Air enters the blower of an air shower at 350 m³/h and must be led from a flat side plate into the eye of a wheel that turns at 2800 rpm, with little leaking back round the eye. With the plate's outer face as datum, the plate has a 186 mm hole and three M4 threads on a 202 mm circle, the wheel's front ring begins 16 mm behind that face with an eye of 138 mm, and a flat finger guard 216 mm across lies on top of the part under the same screws. The air is at 5 to 40 °C; 600 parts are needed a year, from a shop with no large press and no dies for large pieces.

A round, thin shell without a press die means spinning: 1 mm stainless 304 is spun as a cup, and the cup's floor is then cut out. A ring of that floor, 2.5 mm wide, stays as an inward lip and stiffens the throat, which runs close to the wheel.

The flat rim is 216 mm across, like the guard, and covers the plate's hole by 15 mm all round. Three 4.5 mm holes take the screws. From the rim the air turns in over a 14 mm radius, because a sharp edge would make it break away from the wall.

The throat ends 19 mm behind the plate's face, so it reaches 3 mm into the wheel. There it clears the eye by about 2.3 mm: enough to run free, and a narrow way back for air under pressure. Its opening is 125 mm, through which the air moves at 0.097 / 0.01227 = 7.9 m/s.

CAD program (build123d, mm):

```python
"""Inlet cone."""

from itertools import pairwise
from math import atan2, tan
from build123d import *

SHEET = 1.2
SPUN = 1
CLEAR = {3: 3.4, 4: 4.5, 5: 5.5, 6: 6.6, 10: 11}
CONE_D = 216
CONE_MOUTH = 142
CONE_THROAT = 130
CONE_L = 19
CONE_R = 13
CONE_PCD = 202
CONE_LIP = 2.5  # stiffens the throat


def circle(d, count, start=0):
    return [Rot(0, 0, start + 360 * k / count) * Pos(d / 2, 0) for k in range(count)]


CONE_SCREWS = circle(CONE_PCD, 3)


def pierce(spots, d, reach=5):
    with Locations(*spots):
        Cylinder(d / 2, 2 * reach, mode=Mode.SUBTRACT)


def folded(points, t=SHEET, radii=None):
    """Section of a folded sheet: one face runs through the points, and the metal lies to their left."""
    path = [Vector(*point) for point in points]
    ways = [(b - a).normalized() for a, b in pairwise(path)]
    lefts = [Vector(-way.Y, way.X) for way in ways]
    with BuildSketch() as section:
        with BuildLine():
            for side in (0, t):
                start = path[0] + lefts[0] * side
                for k, corner in enumerate(path[1:-1]):
                    turn = atan2(ways[k].cross(ways[k + 1]).Z, ways[k].dot(ways[k + 1]))
                    reach = ((radii[k] if radii else t) + (t if turn > 0 else 0)) * tan(abs(turn) / 2)
                    into = corner - ways[k] * reach + lefts[k] * side
                    Line(start, into)
                    start = corner + ways[k + 1] * reach + lefts[k + 1] * side
                    TangentArc(into, start, tangent=ways[k])
                Line(start, path[-1] + lefts[-1] * side)
            for end in (0, -1):
                Line(path[end], path[end] + lefts[end] * t)
        make_face()
    return section.sketch


bell = [(CONE_D / 2, SPUN), (CONE_MOUTH / 2, SPUN), (CONE_THROAT / 2, SPUN - CONE_L), (CONE_THROAT / 2 - CONE_LIP, SPUN - CONE_L)]
with BuildPart() as cone:
    revolve(Plane.XZ * folded(bell, SPUN, (CONE_R, 2 * SPUN)), Axis.Z)
    pierce(CONE_SCREWS, CLEAR[4])

result = cone.part
```
